- Needed: 1,000,000 a year, one for each glass sample vial.
- Job: close the neck and press a sealing disc onto its rim. The disc must be the only stop.
- Neck, measured down from the rim: full thread from 1.9 to 6.7 mm, 23.7 mm over the crests, pitch 3.175 mm, one start, right hand. The highest shoulder begins at 9.8 mm.
- Cap thread: 24.1 mm bore, crests at 21.9 mm.
- Disc: 21.4 mm across, 1.13 mm thick, 0.93 mm when squeezed. It is cemented in and must lie flat and centred.
- Load: 2 N m closing torque, which puts 430 N on the disc in a ring about 20 mm across. The load stays on in storage.
- Turned by wet gloved fingers or a chuck.
- Steam at 121 °C, cap loose; splashes of solvent.
- Fits a tray cell 31 mm square.

The clamp load never lets up, so a plastic that creeps would lose the seal. Phenolic stays stiff and bears the steam. It is pressed in a hot mould with an unscrewing core.

The roof is 2 mm thick and the seat lies 10 mm above the mouth. With the disc squeezed to 0.93 mm, the mouth ends 9.07 mm below the rim, 0.7 mm clear of the highest shoulder.

The seat is 21.8 mm across: it centres the disc, yet is narrower than the thread crests, so the core screws out. The thread is drawn as a plain 24 mm bore. Below it, a 0.6 mm lead-in and a slightly wider pilot square the cap on the neck.

Outside, 24 ribs in six groups stand 0.35 mm proud for wet fingers, between plain panels. The flutes open toward the top and the sides lean 0.5 degrees, so the mould draws off.

CAD program (CadQuery, mm):

```python
"""Cap. Mouth on z = 0."""

import cadquery as cq
from math import radians, tan

THREAD_D = 24
PITCH = 3.175  # 8 to the inch, one start, right hand
TURNS = 1.5  # of thread on the neck, all in mesh when the cap is tight
FLANK_H = 0.7  # root to crest along the axis
VIAL_H = 71.5
THREAD_DROP = 1.2  # GPI 24-400, rim to the root of the first flank
RUBBER_T, FACING_T = 1, 0.13
LINER_T = RUBBER_T + FACING_T
SQUEEZE = 0.2  # how far the rim sinks in at 1.3 N m
CAP_D = 28
CAP_H = 12
ROOF_T = 2  # about 3 with the squeezed liner
SEAT_D = 21.8  # centres the liner; inside the crests of the thread (21.9), so that the core screws out
SEAT_H, SEAT_R = 0.8, 0.2
RUN_OUT_R = 1  # where the thread's groove ends under the seat
PILOT_D = 24.2  # plain bore that sets the cap square before the threads meet
LEAD_IN = 0.6  # chamfer in the mouth
DRAFT = 0.5
EDGE_R = 0.3
BAND_H = 1  # plain band at the mouth
GRIP_T = 0.35  # band, ribs and panels stand this far off the skirt
BEVEL_H, BEVEL_W = 0.7, 1  # ends the ribs and panels at the top
PANELS = 6
PANEL_W = 8
PANEL_R = 1.5
RIBS = 4  # between two panels
RIB_STEP = 6  # degrees
RIB_CIRCLE_D = 27
RIB_R = 0.55
SEAT_DEPTH = CAP_H - ROOF_T
LINER_Z = VIAL_H - SQUEEZE
CAP_Z = LINER_Z + LINER_T - SEAT_DEPTH
THREAD_TOP = VIAL_H - THREAD_DROP - FLANK_H
THREAD_FOOT = THREAD_TOP - TURNS * PITCH
PILOT_DEPTH = THREAD_FOOT - CAP_Z
THREAD_END = SEAT_DEPTH - SEAT_H


def turned(corners):
    """A solid turned about Z, its half section through corners (r, z), or (r, z, radius) where one is rounded."""
    points = [corner[:2] for corner in corners]
    section = cq.Sketch().polygon(points + points[:1])
    for r, z, *radius in corners:
        if radius:
            section = section.reset().vertices(cq.selectors.NearestToPointSelector((r, z, 0))).fillet(*radius)
    return cq.Workplane("XZ").placeSketch(section.reset()).revolve(360, (0, 0, 0), (0, 1, 0))


outer, skirt, thread = CAP_D / 2, CAP_D / 2 - GRIP_T, THREAD_D / 2
lean = CAP_H * tan(radians(DRAFT))
envelope = turned([(0, 0), (outer, 0, EDGE_R), (outer - lean, CAP_H - BEVEL_H, EDGE_R), (outer - BEVEL_W, CAP_H), (0, CAP_H)])
shell = turned([(0, 0), (skirt, 0), (skirt - lean, CAP_H, EDGE_R), (0, CAP_H)])
bore = turned([
    (0, 0), (PILOT_D / 2 + LEAD_IN, 0), (PILOT_D / 2, LEAD_IN),  # mouth
    (thread, PILOT_DEPTH), (thread, THREAD_END - FLANK_H, RUN_OUT_R),  # GPI 24-400 thread
    (SEAT_D / 2, THREAD_END), (SEAT_D / 2, SEAT_DEPTH, SEAT_R), (0, SEAT_DEPTH),  # liner's seat
])

panel_h = CAP_H - EDGE_R
panel_top_w = PANEL_W - 2 * panel_h * tan(radians(DRAFT))
panel = (
    cq.Workplane("YZ", origin=(thread, 0, 0))
    .polyline([(-PANEL_W / 2, 0), (PANEL_W / 2, 0), (panel_top_w / 2, panel_h), (-panel_top_w / 2, panel_h)])
    .close()
    .extrude(outer - thread + GRIP_T)
    .edges("|X").edges(">Z").fillet(PANEL_R)
    .val()
)
rib = cq.Solid.makeCone(RIB_R, RIB_R - lean, CAP_H).rotate(cq.Vector(0, 0, 0), cq.Vector(0, 0, 1), 180)

# Grip: a plain band, and on it the panels with a group of ribs between each two
cap = cq.Workplane("XY").circle(outer + GRIP_T).extrude(BAND_H)
cap = cap.union(cq.Workplane("XY").polarArray(0, -90, 360, PANELS).eachpoint(lambda loc: panel.moved(loc)))
for k in range(RIBS):
    cap = cap.union(
        cq.Workplane("XY")
        .polarArray(RIB_CIRCLE_D / 2, (k - (RIBS - 1) / 2) * RIB_STEP, 360, PANELS)
        .eachpoint(lambda loc: rib.moved(loc))
    )
cap = cap.intersect(envelope)
# Skirt and roof
cap = cap.union(shell)
# Lead-in, pilot, thread and seat
cap = cap.cut(bore)

result = cap
```
